This is the fixed axle for a robot's idler wheel. The datum is the outer face of the side beam that holds it.

The beam is an 8 mm aluminium channel with a slot 4.2 mm wide running fore and aft. The axle must slide along the slot to tighten the track and then be locked, by pupils with ordinary spanners. The wheel has two bronze bushes with 4 H7 bores. Their outer ends lie 4.2 and 15.8 mm outside the datum, and the wheel must stay there with about 0.2 mm of play at each end. It must also come off for repair.

The load acts in the middle of the wheel, 10 mm outside the datum: up to 50 N upward when someone leans on the robot, and 14 N from the track. Stay inside the track's outer edge, 25 mm from the datum. Quantity: 2,000 a year.

An M4 thread does both the sliding and the locking: a nut on each side of the beam clamps the axle anywhere in the slot. The outer nut is fixed on the thread with thread locker, its outer face 16.2 mm from the threaded end. It sets the wheel's play, and one turn of the axle in it would shift the clip by 0.7 mm; so pupils hold it still and turn only the inner nut. The thread is 16.9 mm long, enough for 8 mm of beam and two 3.2 mm nuts. It ends under a 0.8 mm nylon washer on the outer nut, so the bushes run only on the plain journal, 3.95 mm across.

A groove 3.2 mm across and 0.65 mm wide, 29 mm from the threaded end, takes a standard E-clip, which keeps the wheel on and comes off by hand tool. The axle is 31 mm long in all and ends 18 mm outside the beam.

Bending is worst in the thread at the beam's face. The 50 N and the 14 N act at right angles and make 52 N, which gives 52 x 10 / 3.04 = 171 MPa. Stainless 303 stands that, turns cleanly and needs no coating. The journal and groove are turned first, then the piece is turned round and threaded.

CAD program (FreeCAD, mm):

```python
"""Idler axle. z = 0 is the threaded end; the beam's outer face is at z = 13."""

import FreeCAD as App
import Part
from FreeCAD import Vector

M4 = 4
WHEEL_W = 8
EDGE_BREAK = 0.3
WHEEL_X = 62  # inner face of the wheel, from the robot's middle, as is AXLE_X, the threaded end; the beam's outer face is at 56
FLANGE_T = 1.8
AXLE_D, AXLE_L, AXLE_THREAD, AXLE_X = 3.95, 31, 16.9, 43
CLIP_GROOVE_D = 3.2
CLIP_GROOVE_W = 0.65
END_PLAY = 0.2
CLIP_Z = WHEEL_X + WHEEL_W + FLANGE_T + END_PLAY - AXLE_X


def turned(profile):
    """A solid of revolution about z, from its half section (radius, z)."""
    points = [Vector(r, 0, z) for r, z in profile]
    face = Part.Face(Part.makePolygon(points + points[:1]))
    return face.revolve(Vector(0, 0, 0), Vector(0, 0, 1), 360)


AXLE_PROFILE = [(AXLE_D / 2 - EDGE_BREAK, AXLE_L), (AXLE_D / 2, AXLE_L - EDGE_BREAK), (AXLE_D / 2, AXLE_THREAD), (M4 / 2, AXLE_THREAD),
                (M4 / 2, 0.5), (M4 / 2 - 0.5, 0)]

axle = turned([(0, AXLE_L), *AXLE_PROFILE, (0, 0)])
groove = Part.makeCylinder(M4, CLIP_GROOVE_W, Vector(0, 0, CLIP_Z))
groove = groove.cut(Part.makeCylinder(CLIP_GROOVE_D / 2, CLIP_GROOVE_W, Vector(0, 0, CLIP_Z)))
axle = axle.cut(groove)

result = axle
Part.show(result)
```
